Four short arms guide each wheel of an outdoor robot up and down. They are all alike, and we need 1,600 a year.

- Each arm joins two parallel 6 mm pins, 52 mm apart.
- At each pin it runs between two faces 14.2 mm apart.
- It swings through up to 27° at a bump, in wet grit, and can't be greased.
- The bearings are chosen: flanged plain bushes, 8 mm outside, 5 mm long under a flange 12 mm across and 1 thick, one from each side.
- When the wheel brakes against a step, one arm may take 1,000 N along the pins. Held by the pins at both ends, it bends with 26 N m at each eye.

The bushes set most of the eye. Two 1 mm flanges and a 12 mm thick link make 14 mm, which leaves 0.2 mm of play in the gap. The eye is 13 mm across, to back the 12 mm flange.

Sideways bending decides the material. At the 8 mm bore, 5 mm of height remains by 12 mm of thickness: 26,000 / (5 × 12² / 6) = 217 MPa. Aluminium 6061-T6 yields at about 275, so it holds; 5052 sheet, at about 190, would bend.

The link is milled, so both bores are cut in one setting and stay parallel, and then anodised. The bar between the eyes is 11 mm high and blends into them with 6 mm fillets. It has two slots, 11 × 4.5 mm, and a 3 mm hole in the middle.

CAD program (CadQuery, mm):

```python
"""Link. Origin in its middle; the eyes lie on x."""

import cadquery as cq

LINK = 52
LINK_H, LINK_T, LINK_EYE = 11, 12, 13
LINK_SLOT, LINK_SLOT_X, LINK_HOLE = (11, 4.5), 11, 3
BUSH_D = 8
EYES = [(-LINK / 2, 0), (LINK / 2, 0)]

# Bar with an eye at each end, blended at the necks
link = (
    cq.Workplane("XY")
    .box(LINK, LINK_H, LINK_T)
    .union(cq.Workplane("XY").pushPoints(EYES).circle(LINK_EYE / 2).extrude(LINK_T / 2, both=True))
    .edges("|Z")
    .filter(lambda e: abs(abs(e.Center().y) - LINK_H / 2) < 0.01)
    .fillet(6)
)

# Bush bores, with a lead-in at both mouths
link = (
    link.faces(">Z")
    .workplane(origin=(0, 0, 0))
    .pushPoints(EYES)
    .hole(BUSH_D)
    .edges("%CIRCLE")
    .edges(cq.selectors.RadiusNthSelector(0))
    .chamfer(0.3)
)

# Slots and the middle hole
link = (
    link.faces(">Z")
    .workplane(origin=(0, 0, 0))
    .pushPoints([(-LINK_SLOT_X, 0), (LINK_SLOT_X, 0)])
    .slot2D(*LINK_SLOT)
    .cutThruAll()
    .faces(">Z")
    .workplane(origin=(0, 0, 0))
    .hole(LINK_HOLE)
)

result = link
```
